A rubber pad holds a small motor still when its power is off. It needs a wheel to press on. Distances are from the motor's rear face, outward.

- The rear shaft is 2 mm in diameter and ends at 10 mm. It has a flat 0.8 mm from its axis.
- Solder tags stand 2.5 mm out of the face, from 6.8 mm radius.
- The pad is 3.5 mm wide and covers 9.45 to 12.95 mm. It presses with 3 N; friction is about 0.6.
- The wheel must hold at least 13 mN m.
- The pad's lever turns on a 5 mm post, 13.5 mm from the shaft's axis, and needs some wall round it.
- The motor starts and stops with each grip, up to 10,200 rpm, so inertia counts.
- Removable for service. 20 a year.

Holding 13 mN m with 0.6 x 3 N takes a radius of 7.2 mm. I choose 9 mm, which gives 16 mN m and still leaves 2 mm between rim and post for the lever's wall.

The wheel speeds up with the motor at every grip, so it is aluminium. Steel would have nearly three times the inertia. Grade 7075 also gives the tiny screw a firm thread. Rim and bore are turned in one chucking, so that the rim runs true under the pad.

The rim is 3.8 mm wide, but its 0.3 mm chamfers leave 3.2 mm at full diameter, so the pad overhangs that by 0.15 mm on each side. This costs no grip: friction follows the 3 N, not the area, and the wheel still holds 16 mN m. The rim lies partly beyond the shaft's end, so a 7 mm hub reaches back along the shaft to 2.6 mm from the motor. Its radius is 3.5 mm and the solder tags start at 6.8 mm, so it clears them by 3.3 mm. An M1.6 grub screw in the hub presses on the flat, with 2.5 mm of thread.

The part in build123d (millimetres):

```python
"""Brake wheel. The motor's rear face lies at Z = -17, and outward is -Z."""

import math
from build123d import *

def polar(origin, radius, degrees):
    return (origin[0] + radius * math.cos(math.radians(degrees)), origin[1] + radius * math.sin(math.radians(degrees)))


LEAD = 0.3  # chamfer of the bore's ends and of the edges of rim and hub
REAR_SHAFT_D = 2
BRAKE_D, BRAKE_Z, BRAKE_HUB_D, BRAKE_HUB_END, BRAKE_SCREW_Z = 18, (-30.1, -26.3), 7, -19.6, -21.4
UP = (Align.CENTER, Align.CENTER, Align.MIN)


def outline(corners, z=0, plane=Plane.XY):
    """A polygon; a third number rounds its corner."""
    points = [c[:2] for c in corners]
    if sum(a[0] * b[1] - a[1] * b[0] for a, b in zip(points, points[1:] + points[:1])) < 0:
        points.reverse()
    with BuildSketch(plane.offset(z)) as sketch:
        Polygon(*points, align=None)
        for corner in corners:
            if len(corner) > 2:
                fillet(sketch.vertices().sort_by_distance((*corner[:2], 0))[0], corner[2])
    return sketch.sketch


def stepped(steps, inside=False):
    """Radius and height along a row of (diameter, from, to), with the edges broken."""
    points, way = [], 1 if inside else -1
    for k, (d, z0, z1) in enumerate(steps):
        for z, other, inward in ((z0, k - 1, 1), (z1, k + 1, -1)):
            rise = way * (steps[other][0] - d) / 2 if 0 <= other < len(steps) else 2 * LEAD
            edge = min(LEAD, rise / 2, (z1 - z0) / 3)
            points += [(d / 2 + way * edge, z), (d / 2, z + inward * edge)][::inward] if edge > 0.1 else [(d / 2, z)]
    return points


def half_section(outside, inside=None):
    """What is revolved about Z: both contours run upward."""
    inside = inside or [(0, outside[0][1]), (0, outside[-1][1])]
    return outline(outside + inside[::-1], plane=Plane.XZ)


def cross_hole(start, way, d, depth):
    with Locations(Plane(start, z_dir=way)):
        Cylinder(d / 2, depth, align=UP, mode=Mode.SUBTRACT)


def radial(turn, radius, z, origin=(0, 0)):
    """Start and direction of a hole that points at an upright axis."""
    return (*polar(origin, radius, turn), z), (*polar((0, 0), -1, turn), 0)


BRAKE_WHEEL = stepped([(BRAKE_D, *BRAKE_Z), (BRAKE_HUB_D, BRAKE_Z[1], BRAKE_HUB_END)])
BRAKE_WHEEL_BORE = stepped([(REAR_SHAFT_D, BRAKE_Z[0], BRAKE_HUB_END)], True)

with BuildPart() as wheel:
    revolve(half_section(BRAKE_WHEEL, BRAKE_WHEEL_BORE), Axis.Z)
    cross_hole(*radial(0, BRAKE_HUB_D / 2, BRAKE_SCREW_Z), 1.6, BRAKE_HUB_D / 2)

result = wheel.part
```
